Above a drone's electronics, a tray carries the hydrogen cylinder and the antennas. It stands on four posts with M4 threads at (±100, ±48) mm from its centre; the cylinder's cradle bolts on with M4 at (±33, ±46), an antenna mast with M3 at (−84, 13) and (−84, 47) and a lead down its middle, and a helical antenna with a 6.35 mm threaded stud at (95, −8). Antenna brackets share two of the post screws and turn down at x = ±113.5, so the tray must end inside them. Four screws with 7.6 mm heads at (±20, ±58) further down are fitted from above, through the tray. Cylinder, regulator and cradle weigh 1.9 kg and press with 65 N in a hard landing. Plan for two trays a year, used outdoors in dry weather.

With 65 N on the cradle bolts and the posts at x = ±100, each side carries 32.5 N over a 67 mm lever, or 2.2 N m. I choose 3 mm G10 plate. Its weakest section lies at x = 20, where the window and two screw passages leave about 63 mm of width. The section modulus there is 95 mm³, so the stress is 23 MPa against roughly 340 MPa.

Routing suits a flat part with many holes and needs no tool of its own. The outline is 224 × 130 mm with 6 mm corners, which leaves 1.5 mm to each antenna bracket.

The passages at (±20, ±58) are 8 mm, just enough for the screw heads, and keep 3 mm of plate to the edge. A 9 mm hole under the mast passes its lead, and the antenna stud gets 6.6 mm. The middle has a 44 × 56 mm window.

The part in OpenSCAD (millimetres):

```openscad
// Tray.

$fn = 96;

CLEAR_3 = 3.4;
CLEAR_4 = 4.5;
DECK_T = 3;
DECK_CORNER = 6;
HANGER_X = 20;
HANGER_TOP_Y = 58;
POSTS = [for (x = [-100, 100], y = [-48, 48]) [x, y]];
TRAY_L = 224;
TRAY_W = 130;
TRAY_WINDOW = [44, 56];
WINDOW_CORNER = 8;
CRADLE_BOLTS = [for (x = [-33, 33], y = [-46, 46]) [x, y]];
MAST_AT = [-84, 30];
MAST_BOLTS = [[0, -17], [0, 17]];
HELIX_AT = [95, -8];
SMA_HOLE = 6.6;

HANGER_BOLTS = [for (y = [-HANGER_TOP_Y, HANGER_TOP_Y], x = [-HANGER_X, HANGER_X]) [x, y]];
KEY_HOLE = 9;
TRAY_HOLES = [
    [concat(POSTS, CRADLE_BOLTS), CLEAR_4],
    [[for (b = MAST_BOLTS) MAST_AT + b], CLEAR_3],
    [[HELIX_AT], SMA_HOLE],
    [[MAST_AT], KEY_HOLE],
    [HANGER_BOLTS, KEY_HOLE - 1]  // the four screws further down are fitted through these
];

module rounded_rectangle(size, r) {
    offset(r = r)
        square([size[0] - 2 * r, size[1] - 2 * r], center = true);
}

linear_extrude(height = DECK_T)
    difference() {
        rounded_rectangle([TRAY_L, TRAY_W], DECK_CORNER);
        rounded_rectangle(TRAY_WINDOW, WINDOW_CORNER);
        for (holes = TRAY_HOLES, at = holes[0])
            translate(at)
                circle(d = holes[1]);
    }
```
